Loose cables near the end of a platform beam need one fixed eye, so that they can be tied back or a single cable of up to 10 mm can be led through.

The beam is mild steel, with a flat top 60 mm wide and a 4 mm wall. The eye belongs on the centre line of that top, 40 mm from the beam's end, and a cable led through it crosses the beam. Somebody will catch a cable sooner or later: allow a 200 N pull in any direction. It is painted together with the beam and lives in a damp greenhouse. Two a year.

One small upright plate, welded to the beam, is enough. It is laser-cut from 8 mm S235, the same kind of steel as the beam, so it needs no screws through the thin top.

The foot is 70 mm long and ends 5 mm before the beam does. From there the sides slope in to 50 mm at the top, 32 mm up. A 14 mm hole at half height takes a 10 mm cable or several ties.

A 200 N pull across the plate acts 16 mm above the weld. The foot's modulus is 70 × 8² / 6 = 747 mm³, so bending gives only 4 MPa. The thickness serves as a broad edge for the cable more than as strength. Left square from the laser, both rims of the hole would cut into a cable that is pulled askew. So they are rounded to a 2 mm radius, and the plate's other edges are broken by 0.5 mm, before it is welded on. Only the foot's edges stay square, as the weld covers them.

The part in FreeCAD (millimetres):

```python
"""Cable saddle, drawn lying flat: x runs along the beam, y up from its top, and z through the plate's thickness.

The origin is midway along the foot, on one face of the plate, 40 mm from the beam's end.
"""

import FreeCAD as App
import Part
from FreeCAD import Vector

UP = Vector(0, 0, 1)

corners = [(-35, 0), (35, 0), (25, 32), (-25, 32)]
t = 8
holes = {14: [(0, 16)]}
rim = 2  # radius on the hole's rims, which a cable is pulled across
edge = 0.5  # chamfer on the other edges

outline = Part.makePolygon([Vector(*c, 0) for c in corners + corners[:1]])
piece = Part.Face(outline).extrude(UP * t)

# the foot's four edges stay square for the weld
piece = piece.makeChamfer(edge, [e for e in piece.Edges if e.CenterOfMass.y > 1])

for d, centres in holes.items():
    for c in centres:
        piece = piece.cut(Part.makeCylinder(d / 2, t, Vector(*c, 0), UP))
piece = piece.makeFillet(rim, [e for e in piece.Edges if isinstance(e.Curve, Part.Circle)])

result = piece
Part.show(result)
```
